- Anchors the safety rope's eye inside the body of a robot that works on sloping panels.
- Datum: underside of the deck, on the eye's axis.
- Eye: M8, its thread reaches 11 mm below the datum; the rope pulls 25 mm above it.
- Rear wall: 2.28 mm aluminium sheet, its inner face 9.5 mm behind the axis. Two M6 screws pass through it, 30 and 88 mm below the datum, and reach 9.7 mm in.
- The floor slopes up to the wall, where it lies 104 mm below the datum.
- Load: one snatch of 2 kN, across the robot.
- Needed: 200 a year.

A sideways snatch tries to roll the block on the wall, so the distance between the screws matters most. With 58 mm the lower screw takes 2 x 55/58 = 1.9 kN and the upper one 3.9 kN. Half that distance would put 5.8 kN on the upper one.

The block is 98 mm of 19.05 x 25.4 mm flat bar in 6061, with the wider side across the robot, where the load bends it. At the upper screw, 110 N m gives 110,000/2,048 = 54 MPa. Its top touches the deck, so the eye clamps both.

The wall is weaker than the block. The upper screw presses on its hole with 3,900/(6 x 2.28) = 285 MPa, which may mark it, so the wall needs a look after a fall. The eye's thread is 14 mm deep, the screws' threads 11.

CAD program (CadQuery, mm):

```python
"""Tether block."""

import cadquery as cq

SHEET = 1.9
PITCH = {3: 0.5, 4: 0.7, 5: 0.8, 6: 1, 8: 1.25, 12: 1.75}
DECK_Z = 152
TETHER_BLOCK = (19.05, 25.4, 98)
TETHER_SCREW_Z = (62, 120)
TETHER_THREAD = {6: 11, 8: 14}
TETHER_TOP = DECK_Z - SHEET


def tapped(body, points, d, depth):
    """A blind thread down from the points on the workplane, with its core drilled three pitches on."""
    return (
        body.pushPoints(points)
        .hole(d, depth)
        .pushPoints(points)
        .hole(d - PITCH[d], depth + 3 * PITCH[d])
    )


l, w, h = TETHER_BLOCK
block = cq.Workplane("XY").rect(l, w).extrude(-h)
block = tapped(block, [(0, 0)], 8, TETHER_THREAD[8])

side = block.copyWorkplane(cq.Workplane("YZ", origin=(l / 2, 0, 0)))
block = tapped(side, [(0, z - TETHER_TOP) for z in TETHER_SCREW_Z], 6, TETHER_THREAD[6])

result = block
```
